- Closes the hole in the middle of a robot's elbow, behind which the reducer's oil splashes. No pressure to speak of.
- Datum: the elbow's axis, and the milled floor of the dish that the hole opens into.
- Hole: 40 mm H7, 28 mm deep to the reducer's face. Its mouth has a lead-in 3.3 mm long for a seal.
- The floor is cast aluminium and may be tapped up to 12 mm deep.
- Round the cap lies a steel ring with a bore of 150 mm, under a circle of large screws. It must stay in place when the cap is taken off.
- In plain view, on the outside of the arm; washed down.
- 300 wanted each year.

Oil must stay in and wash water out, so the seal sits in the 40 mm hole and not under the flange. A spigot of 39.95 mm reaches 22 mm in, 6 mm short of the reducer. It carries a groove 4 mm wide and 2.3 mm deep for a 3 mm O-ring, which is squeezed by 23%. The groove begins 13 mm below the floor, well past the lead-in.

The flange is 128 mm across and 8 mm thick, and leaves 11 mm to the steel ring, so each comes off without the other. Six M6 screws on a circle of 102 mm hold it, reaching about 8 mm into the floor. Two raised steps, 76 and 40 mm across, finish the front.

Everything but the screw holes is round about one axis, so the cap is turned from 6061 aluminium, which suits the arm it sits on. The holes are drilled on the mill, and the cap is painted with the spigot masked.

CAD program (OpenSCAD, mm):

```openscad
// Elbow cap.

$fn = 192;

GROOVE_DEPTH = 2.3;
GROOVE_WIDTH = 4;
CLEARANCE = 6.6;  // M6

CAP_BORE = 40;
CAP_GROOVE = -15;
SPIGOT_D = CAP_BORE - 0.05;
SPIGOT_END = -22;
FLANGE_D = 128;
FLANGE_TOP = 8;
HUB_D = 76;
HUB_TOP = 16;
BOSS_D = 40;
BOSS_TOP = 20;
CHAMFER = 1.5;

HOLE_RING = 51;  // radius
HOLE_COUNT = 6;
eps = 0.1;

// Square outer corners get the chamfer, but stay sharp at the O-ring's groove.
module half_section() {
    spigot = SPIGOT_D / 2;
    groove = CAP_BORE / 2 - GROOVE_DEPTH;
    flange = FLANGE_D / 2;
    hub = HUB_D / 2;
    boss = BOSS_D / 2;

    polygon([
        [0, SPIGOT_END],
        [spigot - CHAMFER, SPIGOT_END],
        [spigot, SPIGOT_END + CHAMFER],
        // O-ring's groove
        [spigot, CAP_GROOVE - GROOVE_WIDTH / 2],
        [groove, CAP_GROOVE - GROOVE_WIDTH / 2],
        [groove, CAP_GROOVE + GROOVE_WIDTH / 2],
        [spigot, CAP_GROOVE + GROOVE_WIDTH / 2],
        // flange
        [spigot, 0],
        [flange - CHAMFER, 0],
        [flange, CHAMFER],
        [flange, FLANGE_TOP - CHAMFER],
        [flange - CHAMFER, FLANGE_TOP],
        // hub
        [hub, FLANGE_TOP],
        [hub, HUB_TOP - CHAMFER],
        [hub - CHAMFER, HUB_TOP],
        // boss
        [boss, HUB_TOP],
        [boss, BOSS_TOP - CHAMFER],
        [boss - CHAMFER, BOSS_TOP],
        [0, BOSS_TOP]
    ]);
}

module elbow_cap_holes() {
    for (k = [0 : HOLE_COUNT - 1])
        rotate([0, 0, 360 * k / HOLE_COUNT])
            translate([HOLE_RING, 0, -eps])
                cylinder(d = CLEARANCE, h = FLANGE_TOP + 2 * eps);
}

difference() {
    rotate_extrude() half_section();
    elbow_cap_holes();
}
```
